- Hides six radial screws round the column of a collaborative robot arm, where people may touch it.
- Column: 105 mm in diameter above and below a groove. The groove is 17 mm wide and 103.4 mm across its floor.
- The screws stand 60 degrees apart. Their heads lie 0.5 mm below the groove's floor, in countersinks about 12 mm across.
- The finished column should feel smooth, with no edge that catches a hand or a cloth.
- It goes on after the screws are tightened, and is taken off and renewed at a repair.
- No load but touch; indoors, dry. 200 a year.

A closed ring cannot reach the groove, since the column is 1.6 mm wider than the groove's floor. So the band is an open strip. Base and shoulder block the column's ends, so it is opened to about 103 mm and laid round the groove from the side.

At 0.8 mm thick it fills the groove and lies flush with the column, but for the adhesive's film, which lifts it by about 0.05 mm. Its width of 16.8 mm leaves 0.1 mm at each side, enough to drop in without a step that a finger would catch. The ends meet with a gap of 0.4 mm, which the film widens to about 0.7 mm. The gap lies midway between two screws, 27 mm from each: over a countersink the ends would have little more than 2 mm of floor at each side to stick to, and could lift and catch a hand. Nothing in the groove sets the gap's place, so the fitter does, while the screws still show.

The strip is laser-cut from 5052-H32 sheet, deburred and rolled to the groove's diameter. Its outer edges, at the ends too, are broken by 0.3 mm before it is rolled: left sharp, they could catch a hand or a cloth. At the surface the breaks widen the gaps, to 0.4 mm at each side and about 1.3 mm between the ends, but they leave no sharp edge on the band. This alloy bends without cracking and is springy enough to close again. None of these steps needs a tool of its own, so a band that is spoilt at a repair costs little to replace. Adhesive holds it in the groove.

CAD program (CadQuery, mm):

```python
"""Column band."""

import cadquery as cq

NECK = 105
COLUMN_BAND = (205, 222)
BAND_T = 0.8
BAND_GAP = 0.4
GAP_ANGLE = 30  # midway between two of the column's screws, which stand at 0, 60, 120 degrees and so on
EDGE_BREAK = 0.3  # on the outer edges, which a hand meets

d = NECK
limits = COLUMN_BAND
low, high = 0.1, limits[1] - limits[0] - 0.1

strip = (
    cq.Workplane("XZ")
    .polyline([
        (d / 2 - BAND_T, low),
        (d / 2 - EDGE_BREAK, low),
        (d / 2, low + EDGE_BREAK),
        (d / 2, high - EDGE_BREAK),
        (d / 2 - EDGE_BREAK, high),
        (d / 2 - BAND_T, high),
    ])
    .close()
    .revolve(360, (0, 0, 0), (0, 1, 0))
)
strip = strip.cut(cq.Workplane("XY").box(d, BAND_GAP, d, centered=(False, True, True)))

# a square's corner breaks the outer edges of both ends
corner = (
    cq.Workplane("XY")
    .box(1, 1, d, centered=(False, False, True))
    .rotate((0, 0, 0), (0, 0, 1), -45)
    .translate((d / 2 - EDGE_BREAK - BAND_GAP / 2, 0, 0))
)
strip = strip.cut(corner)

result = strip.rotate((0, 0, 0), (0, 0, 1), GAP_ANGLE)
```
